One side of a tilting camera head is driven; the other only needs a bearing. This is that bearing. It turns with the head on a fixed ABS trunnion, through 90 degrees, many times a day, and gets no service.

Distances are outward from the head's middle along the tilt axis.
- Trunnion: 6.0 mm across at its end, 6.1 at its root; shoulder 9 across at 31, end at 37.
- Head shells: two halves, inner radius 40.5, with a 5.6 mm square hole between them that continues through a horn to 45.5.
- Ear cap: 5.4 mm square recess, floor at 46.9. Its 2.2 x 6.5 tapping screw has its head seat at 48.5, and clamps cap, horn and shells to this part.
- Load: half of a 90 g head, and about 4 N when a child twists the head.

The load is tiny, so wear and friction settle the material. Acetal runs dry on the ABS trunnion, and a moulded bush costs far less than a rolling bearing that this load would never need.

The bore is blind, 6.3 at its inner end and slightly wider at the mouth, like the tapered trunnion. That leaves 0.15 mm a side to turn in. It ends at 37.6, so the trunnion's tip stays 0.6 clear. The bush's rim, 0.3 from the shoulder, takes side thrust at a larger radius. A small cone at the mouth helps it on.

Outside, a sleeve up to 9 across runs to an 11 mm flange, whose face is curved to the shells. The screw clamps shells, horn and cap against it. A square, 5.54 mm at the flange and tapering to 5.36 at its tip, passes through shells and horn into the cap's recess, so the shells turn the bush, and wear stays between bush and trunnion.

About 3 mm of solid acetal separates the bore from the screw's pilot hole.

CAD program (CadQuery, mm):

```python
"""Idle bush."""

import math
import cadquery as cq

WALL = 2
DRAFT = 1
PIN_DRAFT = 0.6
RUN = 0.15
PILOT = 1.75
HEAD_R = 42.5
HEAD_IN = HEAD_R - WALL
EAR_KEY = 5.5
EAR_KEY_END = 46.7
TRUNNION_D, TRUNNION_SHOULDER, TRUNNION_END = 6, 31, 37
PIVOT_D, PIVOT_FLANGE = 9, 11


def tan(degrees):
    return math.tan(math.radians(degrees))


X = cq.Vector(1, 0, 0)


def pin(x, way, d, length, draft):
    """A round core pin on the X axis, d across at its start, widening by the draft."""
    return cq.Solid.makeCone(d / 2, d / 2 + length * tan(draft), length, cq.Vector(x, 0, 0), way)


def pilot(x, way, depth, d=PILOT):
    """The cored hole in which a tapping screw forms its thread."""
    return pin(x, way, d + 0.05, depth, -PIN_DRAFT)


PIVOT_BACK = HEAD_IN - 2.2


def pivot(start):
    """The bush without its bore: a sleeve, a flange on the shells' inside, and a square that keys shells, horn and ear cap."""
    sleeve_r, flange_r = (PIVOT_D - 0.3) / 2, PIVOT_FLANGE / 2
    mid_r = flange_r / 2
    body = (
        cq.Workplane("XY")
        .moveTo(start, 0)
        .lineTo(start, sleeve_r)
        .lineTo(PIVOT_BACK, sleeve_r + (PIVOT_BACK - start) * tan(DRAFT))
        .lineTo(PIVOT_BACK, flange_r)
        .lineTo(math.sqrt(HEAD_IN**2 - flange_r**2), flange_r)
        .threePointArc((math.sqrt(HEAD_IN**2 - mid_r**2), mid_r), (HEAD_IN, 0))
        .close()
        .revolve(360, (0, 0, 0), (1, 0, 0))
    )
    key = (
        cq.Workplane("YZ", origin=(PIVOT_BACK, 0, 0))
        .rect(EAR_KEY + 0.04, EAR_KEY + 0.04)
        .extrude(EAR_KEY_END - PIVOT_BACK, taper=PIN_DRAFT)
        .faces(">X")
        .edges()
        .chamfer(0.3)
    )
    return body.union(key).cut(pilot(EAR_KEY_END, -X, 6))


start = TRUNNION_SHOULDER + 2 * RUN
result = (
    pivot(start)
    .cut(pin(TRUNNION_END + 4 * RUN, -X, TRUNNION_D + 2 * RUN, 8, PIN_DRAFT))
    .cut(pin(start + 0.4, -X, TRUNNION_D + 0.4, 0.4, 40))  # lead-in
)
```
